Inside the grip of a handheld laser welding head, this tube holds the 20 mm optics that make the fibre's light parallel, and carries the fibre socket on a collar. From the mouth of the grip's 24 mm bore, the lens's flat face lies 37.5 mm inside; towards the fibre follow a 3 mm spacer, which may be 1 mm thicker or thinner, and a 3 mm window, while an M21 × 0.5 lock ring, 41.6 to 44.6 mm inside, clamps the lens. M3 set screws enter the bore 31.5 mm (one) and 9.5 mm (two) inside, and the collar outside offers M22 × 1 for 5.8 mm and a 20 mm centring bore from 7.4 mm on. Its flats must line up with the grip; dust and oil must stay away from the glass, the window is changed in service, the socket may be pulled outward with 48 N, and 1,500 are needed a year.

The tube must keep lens and fibre on one axis and still come out for a new window. I turn it from stainless 303: the fine lock-ring thread runs dry and is opened at each window change, so it needs hard crests.

- **Optics:** a 20.1 mm seat takes window, spacer and lens from the inner end. A 17 mm bore leaves a 1.5 mm lip under the window. The 6 mm of thread keeps the whole lock ring engaged with the spacer at either limit.
- **Fixing:** the outside is 23.97 mm. The set screws sit in two round grooves, 3.2 mm wide and 0.8 mm deep, so they hold the 48 N by shape. Because the grooves run all round, the tube can be locked at whatever angle brings the collar's flats into line.
- **Dust:** an O-ring of 1.5 mm cord sits in a 1.2 mm gap near the mouth, a squeeze of 20%.
- **Collar end:** M22 × 1, then a 19.97 mm pilot that does the centring, which a thread alone would not.

CAD program (CadQuery, mm):

```python
"""Collimator tube. x runs from its inner end towards the fibre; the mouth of the grip's bore is at x = 46.5.

GRIP_END, COLLIMATOR_U (the tube's inner end) and SIDE_SET_US (the set screws) are places along the grip, counted from the head's mirror.
"""

import cadquery as cq

GRIP_END = 101.5
SEAT_D = 20.1
WINDOW_T = 3
RING_BORE = 17
COLLIMATOR_D = 24
COLLIMATOR_U = 55
COLLIMATOR_SEAT = 9
SPACER_T = 3
SIDE_SET_US = (70, 92)
SET_GROOVE_D = 22.4
SET_GROOVE_W = 3.2


def groove(middle, width, d):
    return [(middle - width / 2, SLIDE_D), (middle - width / 2, d), (middle + width / 2, d), (middle + width / 2, SLIDE_D)]


SLIDE_L = GRIP_END - COLLIMATOR_U
SLIDE_D = COLLIMATOR_D - 0.03
TUBE_PILOT_D = 20
SEAL_GROOVE = SLIDE_L - 4
COLLIMATOR_L, GLASS_SEAT = SLIDE_L + 10.5, COLLIMATOR_SEAT + SPACER_T + WINDOW_T

# (x, diameter), from front to back
outside = [
    (0, SLIDE_D - 0.6), (0.6, SLIDE_D),
    *[p for u in SIDE_SET_US for p in groove(u - COLLIMATOR_U, SET_GROOVE_W, SET_GROOVE_D)],
    *groove(SEAL_GROOVE, 2, 21.6),
    (SLIDE_L, SLIDE_D), (SLIDE_L, 20.6), (SLIDE_L + 1.5, 20.6), (SLIDE_L + 1.5, 22), (SLIDE_L + 4.5, 22),
    (SLIDE_L + 5.5, TUBE_PILOT_D - 0.03), (COLLIMATOR_L - 0.4, TUBE_PILOT_D - 0.03), (COLLIMATOR_L, TUBE_PILOT_D - 0.8),
]
inside = [
    (0, 21), (6, 21), (6, 20.5), (6.8, 20.5), (6.8, SEAT_D),
    (GLASS_SEAT, SEAT_D), (GLASS_SEAT, RING_BORE), (COLLIMATOR_L, RING_BORE),
]

result = (
    cq.Workplane("XY")
    .polyline([(x, d / 2) for x, d in outside + inside[::-1]])
    .close()
    .revolve(360, (0, 0, 0), (1, 0, 0))
)
```
